We need the right-hand upright of a welded ring frame, one piece for two heads. Heights are from the frame's underside.
- The bottom joins a level sill, the top a member sloping at 45°. Both are 200 × 75 channel, open toward the ring. The outer face is 1,480 high.
- A tyre of 850 radius is slid in from the front, and turns about an axis 950 up and 950 in from the outer face; keep 20 clear of its path.
- Corner plates and foot ribs are welded to the front and back faces. Lugs, pads and a side bracket are welded on too, and need no preparation.
- Cover sheets, on both heads' backs and one head's front: M6 at 700 and 1,200 (35 from the outer face), and at 925 and 975 (64 from it).
- Stop station on the outer face, on one head only: four M6, 122 high by 40 wide, centred at 1,300.
- Sensor cable gland, M12 × 1.5, in the back face: 1,012 up, 25 from the outer face.
- Lifting an 870 kg head by its top beam hangs half of it on each post.
- 120 a year, for a dusty welding shop.

This is a sawn length of 200 × 75 channel in S235, matching the members at both ends. The bottom is mitred at 45° for the square corner and the top at 22.5°, half the 45° change of direction, so the sections meet edge to edge.

The web faces outward and gives the stop station a flat seat. The flanges point at the ring and end 25 mm from the tyre's path.

All threads go straight into the 9 mm walls: four M6 in the web for the station, four in each flange for sheets, and one M12 for the gland in the back flange only. A head that lacks a sheet or the station leaves those threads empty, which avoids a second version. The flanges are tapped in the welded frame.

Lifting pulls and bends the post. Half the head is 870 × 9.81 / 2 = 4.3 kN, and the section at the holes is 2,880 mm²: 1.5 MPa of straight pull. The slings hold the top beam inboard of the post, at most 0.93 m from its centroid if they meet in the middle. If the post took all of that moment, it would be 4.3 × 0.93 = 4.0 kN·m. The section modulus at the holes nearest the flanges' edges is 21 cm³, which gives about 190 MPa with the pull. S235 yields at 235 MPa, and beam and sill take a share of the moment, so the post holds.

The part in OpenSCAD (millimetres):

```openscad
// Right post, lying along X: the frame's underside is at x = -POST_L / 2, the outer face on z = 0, and the back face on +Y.

$fn = 96;
eps = 0.01;

FRAME = 1900;
CORNER = 420;
HALF = FRAME / 2;
// hot-rolled; its flanges' taper and root radii are left out
CHANNEL_W = 200;
CHANNEL_H = 75;
CHANNEL_T = 9;
POST_L = FRAME - CORNER;
SQUARE_MITRE = 45;
SLOPE_MITRE = 22.5;
FLANGE_Y = CHANNEL_W / 2;
SHEET_SCREW_R = 915;
SHEET_SCREW_PITCH = 500;
SEAM_SCREW_R = 886;
SEAM_SCREW_PITCH = 50;
FLANGE_SCREWS = [[SHEET_SCREW_R, SHEET_SCREW_PITCH], [SEAM_SCREW_R, SEAM_SCREW_PITCH]];
STATION_Z = 1300;
STATION_SCREWS = [40, 122];  // pitch across and along the post
LEAD_HOLE_R = 925;
LEAD_HOLE_HEIGHT = 62;

// A frame member along X, its back on z = 0, mitred at both ends.
module channel(length, start, end) {
    difference() {
        rotate([90, 0, 0])
            linear_extrude(CHANNEL_W, center = true)
                polygon([
                    [-length / 2, 0],
                    [length / 2, 0],
                    [length / 2 - CHANNEL_H * tan(end), CHANNEL_H],
                    [CHANNEL_H * tan(start) - length / 2, CHANNEL_H]
                ]);
        translate([0, 0, CHANNEL_T + CHANNEL_H / 2])
            cube([length + 2 * eps, CHANNEL_W - 2 * CHANNEL_T, CHANNEL_H], center = true);
    }
}

// A channel with both flanges tapped for the face sheets; the ring's axis lies over x = middle.
module frame_side(length, start, end, middle = 0) {
    difference() {
        channel(length, start, end);
        // one piece serves both heads, so an open face has these threads too
        for (screw = FLANGE_SCREWS, side = [-1, 1])
            translate([middle + side * screw[1] / 2, 0, HALF - screw[0]])
                rotate([90, 0, 0])
                    cylinder(h = CHANNEL_W + 2 * eps, d = 6, center = true);
    }
}

difference() {
    frame_side(POST_L, SQUARE_MITRE, SLOPE_MITRE, CORNER / 2);

    // tapped for the travelling head's stop station and for the sensor's gland
    for (i = [-1, 1], j = [-1, 1])
        translate([STATION_Z - POST_L / 2 + i * STATION_SCREWS[1] / 2, j * STATION_SCREWS[0] / 2, -eps])
            cylinder(h = CHANNEL_T + 2 * eps, d = 6);
    translate([CORNER / 2 + LEAD_HOLE_HEIGHT, FLANGE_Y + eps, HALF - LEAD_HOLE_R])
        rotate([90, 0, 0])
            cylinder(h = CHANNEL_T + 2 * eps, d = 12);
}
```
